When a vacuum cleaner's felt bag clogs, the full suction of 24 kPa presses it inward. This part stands inside the bag and keeps it open while air passes. Heights are from the shelf that it rests on.
- Shelf: a ring with an opening of 138 mm radius, narrowing to 134 mm at −19. The head's floor is 8 mm above it; inside radius 128 it slopes down, to −10 at radius 80.
- Bag: inner radius 139 mm near the top, 99 mm at its bottom, at −205.
- A float cage hangs in the middle: radius 76 mm down to −31, then 57 mm down to −190.
- Damp dust; lifted out by hand.
- 20,000 a year.

An open pot of bars is wanted, stiff against pressure from outside. It is PP, injection moulded, with sides 4 mm thick, a 3.5 mm floor and a 3.5 mm flange of 146 mm radius for the shelf.

Sixteen bars, 9 mm wide at their narrowest, stand in two tiers. The step between the tiers lets the windows be shut off between core and cavity, so no slides are needed. The wall is sixteen-sided, which gives those shut-offs flat faces.

In the lower tier a bar spans 88 mm and carries a strip of felt 40 mm wide: 0.024 × 40 × 88²/8 = 930 Nmm. A plain 9 × 4 mm bar would see 39 MPa, and PP yields near 30 MPa. So each bar has a fin on its inner side, about 9 mm deep at mid-span, which brings the stress to about 12 MPa. The fins stay clear of the float cage. Buckling of the whole pot is still to be tested.

The part in CadQuery (millimetres):

```python
"""Filter basket. The shelf that it rests on is at z = -68, under the flange."""

from math import cos, radians, sin
import cadquery as cq

basket_z = -64.5
basket_wall = 3.5
basket_ribs = 16
basket_line = [(131, basket_z), (114, -165), (106, -165), (89, -263)]


def cone(r0, z0, r1, z1):
    return (
        cq.Workplane("XZ")
        .polyline([(0, z0), (r0, z0), (r1, z1), (0, z1)])
        .close()
        .revolve(360, (0, 0, 0), (0, 1, 0))
    )


def tapered(points, z0, z1, angle):
    """An outline at z0, extruded to z1; it narrows toward z1 by the draft angle."""
    return (
        cq.Workplane("XY", origin=(0, 0, z0))
        .polyline(points)
        .close()
        .extrude(z1 - z0, taper=angle)
    )


def cage_room(line, flats):
    """The room in a cage, with a flat behind each window."""
    room = cq.Workplane("XY")
    for (r1, z1), (r0, z0) in zip(line[::2], line[1::2]):
        tier = (
            cq.Workplane("XY", origin=(0, 0, z0))
            .polygon(flats, 2 * r0)
            .workplane(offset=z1 - z0)
            .polygon(flats, 2 * r1)
            .loft(ruled=True)
        )
        room = room.union(tier)
    return room


def cage(line, thick, flange_r, ribs, rib_w, notch, flats):
    """A flanged pot of one or two tiers with windows between its ribs."""
    top = line[0][1]
    body = cage_room([(r + thick, z - thick) for r, z in line], flats)
    body = body.union(cone(flange_r - 0.05, top - thick, flange_r, top))
    for (_, z1), (r, z0) in zip(line[::2], line[1::2]):
        half = radians(180 / ribs) - rib_w / 2 / r
        points = [
            (x * cos(half), y * x * sin(half))
            for x, y in ((r - notch, -1), (r + 24, -1), (r + 24, 1), (r - notch, 1))
        ]
        window = tapered(points, z0 - thick - 1, z1 - 10, 0.8)
        for i in range(ribs):
            body = body.cut(window.rotate((0, 0, 0), (0, 0, 1), (i + 0.5) * 360 / ribs))
    return body.cut(cage_room(line, flats))


(top_r, top), *_, (low_r, low) = basket_line


def fin_outline(r):
    return [(r, -1), (r + 22, -2), (r + 22, 2), (r, 1)]


# behind each bar, against the full vacuum on a blinded bag
fin = (
    cq.Workplane("XY", origin=(0, 0, low))
    .polyline(fin_outline(low_r - 11))
    .close()
    .workplane(offset=top - low)
    .polyline(fin_outline(top_r - 9))
    .close()
    .loft(ruled=True)
    .intersect(cage_room([(r + 1, z - 1) for r, z in basket_line], basket_ribs))
)

basket = cage(basket_line, basket_wall, 146, basket_ribs, 9, 1, flats=basket_ribs)
for i in range(basket_ribs):
    basket = basket.union(fin.rotate((0, 0, 0), (0, 0, 1), i * 360 / basket_ribs))

result = basket
```
